A tailless aircraft needs an upright surface at its left wing tip to keep it pointing straight.

Take the tip's leading edge as datum, with x outward, y aft and z up from the chord plane. The tip's chord is 95 mm and its section about 10 per cent thick. The wing offers a socket, open below, that reaches 16 mm inward, runs from y = 16 to 40 and has its roof at z = 1.3.

The storage crate leaves 100 mm outward and 155 mm aft. In a sideslip at full speed, expect about 2 N sideways, some 40 mm up. The aircraft lands on grass and may touch a tip. The moulder can't go under 3 mm of foam. Make 3,000 a year for this side.

Bead foam matches the wing, glues well to it and survives a touch of the ground. The surface rises about 75 mm and leans 7 degrees outward.

A sharp corner at the foot would gather the bending from the side load, so the section turns upward round a 23 mm radius. Foot and blade then stand almost square to each other. The tool opens at 45 degrees between them, and neither side is undercut.

The chord tapers from 95 to about 20 mm, and the leading edge sweeps 40 degrees, which carries the area aft where it steers best. The trailing edge keeps 3 mm all the way up.

A tenon 16 mm long, 24 mm wide and 5 mm thick locates the winglet and adds glue area. At its rear edge it stands just under 1 mm below the wing's underside.

The model, in CadQuery:

```python
"""Left winglet."""

import math
import cadquery as cq


def tan(degrees):
    return math.tan(math.radians(degrees))


DRAFT = 1.5  # all foam walls
TIP_LE, TIP_TE = 257, 352
CAMBER = 16  # swell of the upper surface behind the leading edge
TE_TOP, TE_BOTTOM = 2, 1
LAND, LAND_SLOPE = 40, 0.06  # the flat of the upper surface ahead of the trailing edge
FLAT_FROM, FLAT_SLOPE = 0.14, 0.033  # the underside is flat from this part of the chord
FOOT_FLAT, FOOT_R, CANT = 6, 23, 7
WINGLET_LE, WINGLET_TE = 40, 12.3  # sweep along its length
WINGLET = [(0, 0, 1), (10, -2.5, 0.94), (20, -3.5, 0.87), (30, -2.5, 0.8), (41, -1, 0.74), (52, 0, 0.68), (63, 0, 0.63), (74, 0, 0.58), (84, 0.5, 0.54), (90, 2, 0.51), (93, 6.5, 0.48), (95, 16, 0.46)]  # length, set-back of the leading edge, thickness
TENON, TENON_Y, TENON_Z = (16, 24), 285, (-3.7, 1.3)
WINGLET_PULL = 45
ELEVON_CHORD = 27


def pocket(size, at, z0, z1, radius=2):
    """A drafted room with round corners: its size holds at z0, and it opens toward z1."""
    sketches = []
    for z in sorted((z0, z1)):
        grow = abs(z - z0) * tan(DRAFT)
        sketch = cq.Sketch().rect(size[0] + 2 * grow, size[1] + 2 * grow).vertices().fillet(radius + grow)
        sketches.append(sketch.moved(cq.Location(cq.Vector(0, 0, z))))
    return cq.Workplane("XY", origin=(*at, 0)).placeSketch(*sketches).loft(ruled=True)


def surface(swell, length, end, slope, count):
    """Points (aft, height) of a round-nosed curve that ends at this length, height and slope."""
    c = slope * length - 1.5 * end + swell
    b = end - swell - c
    return [(length * t, math.sqrt(t) * (swell + b * t + c * t * t)) for t in ((k / count) ** 2 for k in range(count + 1))]


def aerofoil():
    """The tip section as (aft of the leading edge, height): its curve from the land round the nose to the flat, and the corners behind."""
    chord = TIP_TE - TIP_LE
    top, bottom = chord - LAND, chord * FLAT_FROM
    upper = surface(CAMBER, top, TE_TOP + LAND * LAND_SLOPE, -LAND_SLOPE, 8)
    lower = surface(0.9 * CAMBER * math.sqrt(bottom / top), bottom, TE_BOTTOM + (chord - bottom) * FLAT_SLOPE, -FLAT_SLOPE, 4)
    corners = [(chord - ELEVON_CHORD, -TE_BOTTOM - ELEVON_CHORD * FLAT_SLOPE), (chord, -TE_BOTTOM), (chord, TE_TOP)]
    return upper[::-1] + [(y, -z) for y, z in lower[1:]], corners


def section_wire(curve, corners):
    rest = [curve[-1], *corners, curve[0]]
    spline = cq.Edge.makeSpline(curve, parameters=[float(k) for k in range(len(curve))])
    return cq.Wire.assembleEdges([spline, *(cq.Edge.makeLine(a, b) for a, b in zip(rest, rest[1:]))])


def winglet_line(s):
    """The point at length s along the winglet's foot and blade, and its normal, seen from ahead with the wing's tip at the origin."""
    flat = min(s, FOOT_FLAT)
    bend = min((s - flat) / FOOT_R, math.radians(90 - CANT))
    along = cq.Vector(math.cos(bend), 0, math.sin(bend))
    normal = cq.Vector(-math.sin(bend), 0, math.cos(bend))
    return cq.Vector(flat, 0, FOOT_R) - normal * FOOT_R + along * (s - flat - bend * FOOT_R), normal


def make_left_winglet():
    curve, corners = aerofoil()
    sections = []
    for s, rounding, thin in WINGLET:
        middle, normal = winglet_line(s)
        front, back = s * tan(WINGLET_LE) + rounding, TIP_TE - TIP_LE + s * tan(WINGLET_TE)

        def place(y, z):
            return middle + cq.Vector(0, front + y * (back - front) / (TIP_TE - TIP_LE), 0) + normal * z

        rear = [place(corners[0][0], min(corners[0][1] * thin, -TE_BOTTOM - 0.2)), *(place(*c) for c in corners[1:])]
        sections.append(section_wire([place(y, z * thin) for y, z in curve], rear))

    # the tenon is the half of the room on the wing's side of the tip
    at = (0, TENON_Y - TIP_LE)
    beyond = cq.Workplane("XY", origin=(*at, 0)).box(40, 40, 20, centered=(False, True, True))
    tenon = pocket((2 * TENON[0], TENON[1]), at, *TENON_Z[::-1]).cut(beyond)

    winglet = cq.Workplane(obj=cq.Solid.makeLoft(sections)).union(tenon)
    return winglet.rotate((0, 0, 0), (0, 1, 0), WINGLET_PULL)  # the winglet is drawn as it lies in its tool


result = make_left_winglet()
```
